- Door of an electrical cabinet on a feed wagon: keeps out dust and jets of water and carries the controls.
- Datum: middle of the cabinet's lower front edge. The door faces forward, and left and right are the wagon's own. The cabinet is 590 wide and 990 high.
- A foam gasket, 4.5 mm thick, lies between door and cabinet and is squeezed to 3. It reaches 292 mm to either side of the middle, and 1 mm past the cabinet's lower and upper edges.
- Hinges: two knuckles, 16 mm thick and 40 long, from 330 and 830 mm up. Their axis is 308 mm to the left and 9 mm behind the front edge.
- Five bought fittings with 22 mm necks, as right/up: main switch 140/437, display 45/422, reset 124/345, stop 45/302, and a quarter-turn lock 258/472.
- A fan raises the pressure inside by 100 Pa.
- 30 a year.

The load is small: 100 Pa on 0.6 m² is 60 N. What matters is that the sheet stays flat along the gasket and doesn't give when someone hits the stop button.

So the door is a shallow tray of 2 mm DC01, laser cut and folded on all four sides. It measures 600 × 1,000 outside and is 22 mm deep. The folds stiffen the edges and reach 17 mm back over the cabinet, 14 mm on the left, with a 3 mm gap all round, so a jet of water has to turn before it meets the gasket.

The left fold is also the seat for the hinges. Its outer face is 300 mm from the middle, exactly where the 16 mm knuckles touch it, and they are welded there.

This fold is only 19 mm deep, so that the door opens freely. At 22 mm, like the other three, its inner rear edge would lie 10 mm inward of the hinge axis and 8 mm behind it and swing at √(10² + 8²) = 12.8 mm, and the cabinet's side is 13 mm from the axis. Paint and bending tolerance use up those 0.2 mm, and the door would scrape. At 19 mm the edge lies 5 mm behind the axis and swings at √(10² + 5²) = 11.2 mm, which leaves 1.8 mm.

At each corner 6 mm is notched out, so that the folds don't collide in the press brake. The notches lie outside the gasket, so they let nothing in, though a jet aimed at a corner meets the gasket without turning.

All five holes are 22.5 mm, the standard size for such fittings.

The part in CadQuery (millimetres):

```python
"""Cabinet door.

The origin is the middle of the cabinet's lower back edge, 295 mm behind the brief's datum; x runs rearward, y to the right, z up.
"""

import cadquery as cq

CABINET_HALF = 295
CABINET_DEEP = 295
CABINET_HIGH = 990
CABINET_T = 2
DOOR_FACE = -CABINET_DEEP - 5
HINGE_FOLD = 19  # less deep than the other folds, so that it swings clear of the cabinet's side
CONTROLS = {"Main switch": (140, 437), "Weight display": (45, 422), "Reset button": (124, 345), "Stop button": (45, 302)}
LOCK_AT = (258, 472)


def folded(workplane, low, high, low_edge, high_edge, thickness, radius):
    """The section of the folded sheet: the door's face from low to high, with a fold back to an edge at each end."""
    front, back = DOOR_FACE, DOOR_FACE + thickness
    bend = radius + thickness
    return (
        workplane.moveTo(high_edge, high)
        .lineTo(front + bend, high)
        .tangentArcPoint((front, high - bend), relative=False)
        .lineTo(front, low + bend)
        .tangentArcPoint((front + bend, low), relative=False)
        .lineTo(low_edge, low)
        .lineTo(low_edge, low + thickness)
        .lineTo(front + bend, low + thickness)
        .tangentArcPoint((back, low + bend), relative=False)
        .lineTo(back, high - bend)
        .tangentArcPoint((front + bend, high - thickness), relative=False)
        .lineTo(high_edge, high - thickness)
        .close()
    )


def make_cabinet_door():
    half, low, high, edge, corner = CABINET_HALF + 5, -5, CABINET_HIGH + 5, DOOR_FACE + 22, 6
    sides = folded(
        cq.Workplane("XY", origin=(0, 0, low + corner)), -half, half, DOOR_FACE + HINGE_FOLD, edge, CABINET_T, 2
    ).extrude(high - low - 2 * corner)
    ends = folded(cq.Workplane("XZ"), low, high, edge, edge, CABINET_T, 2).extrude(half - corner, both=True)
    holes = (
        cq.Workplane("YZ", origin=(DOOR_FACE, 0, 0))
        .pushPoints([*CONTROLS.values(), LOCK_AT])
        .circle(22.5 / 2)  # IEC 60947-5-1, 22.5 mm
        .extrude(CABINET_T)
    )
    return sides.union(ends).cut(holes)


result = make_cabinet_door()
```
